- Removable front of a chiller's air intake. The user takes it off by hand each month to brush the condenser, with a pull under 50 N.
- Datum: x from the cabinet's middle, y back from its front face, z up from the bench.
- Opening: 161 mm between corner posts. A sill below has its top at z 16.9 and its front edge at y 3. The control panel above starts at z 309.7, its face at y 0.
- Two magnetic catches, poles at y 1.9, x ±8, z 19 to 28 and 288 to 297, hold with about 30 N together.
- Condenser fins: z 39 to 285, front at y 22. No fan or live part lies within reach.
- About 180 m³/h of room air passes through.
- Visible from the front; handled often. Make 1,000 a year.

Magnets hold this part, so it has to be steel. The face must be flush at y 0 and touch poles at y 1.9, which sets the thickness at 1.9 mm. It is laser-cut, folded and powder coated.

**Openings.** Eighteen whole hexagons and six cut ones, 39.5 mm wide, give about 240 cm². At 0.05 m³/s the air passes at 0.05 / 0.024 ≈ 2.1 m/s. Webs of 6 to 6.7 mm remain between them. Fingers fit through and have 20 mm before the fins, so the grille needs no knob.

**Magnet bands.** The pattern stops at z 30.5 and 280.5. Both pairs of poles therefore meet whole sheet.

**Standing.** The sides fold back 12 mm, and these lips stand on the sill. The face runs 3 mm lower and hides nearly all of the sill's edge. At 160 mm wide, the grille has 0.5 mm on each side and slips out straight.

The model, in CadQuery:

```python
"""Grille."""

import cadquery as cq

HEIGHT = 420
T, FRAME_T = 1.21, 1.9  # 18 and 14 gauge
FOOT_H = 15
BOTTOM, FLOOR = FOOT_H - T, FOOT_H + FRAME_T
PANEL_W, PANEL_LIP, SEAM_Z, SEAM = 160, 12, 309.2, 1
HEX_W, HEX_H, HEX_PITCH, HEX_RISE, HEX_Z, HEX_ROWS = 39.5, 40, 46.2, 35, 50.5, 7

t, high = FRAME_T, SEAM_Z - SEAM / 2
w, h = HEX_W / 2, HEX_H / 2

panel = cq.Workplane("XY", origin=(0, 0, BOTTOM)).box(
    PANEL_W - 4 * t, t, high - BOTTOM, centered=(True, False, False)
)

# its lips stand on the sill
inside = (
    cq.Workplane("XY", origin=(0, t, FLOOR))
    .box(PANEL_W - 2 * t, PANEL_LIP, high - FLOOR, centered=(True, False, False))
    .edges("|Z and <Y")
    .fillet(t)
)
lips = (
    cq.Workplane("XY", origin=(0, 0, FLOOR))
    .box(PANEL_W, PANEL_LIP, high - FLOOR, centered=(True, False, False))
    .edges("|Z and <Y")
    .fillet(2 * t)
    .cut(inside)
)

centres = [
    ((i - (n - 1) / 2) * HEX_PITCH, HEX_Z + row * HEX_RISE)
    for row in range(HEX_ROWS)
    for n in [3 + row % 2]
    for i in range(n)
]
hexagons = (
    cq.Sketch()
    .push(centres)
    .polygon([(0, -h), (w, -h / 2), (w, h / 2), (0, h), (-w, h / 2), (-w, -h / 2), (0, -h)])
    .reset()
    .rect(2 * HEX_PITCH + HEX_W, 2 * HEIGHT, mode="i")
)
holes = cq.Workplane("XZ").placeSketch(hexagons).extrude(-t)

result = panel.union(lips).cut(holes)
```
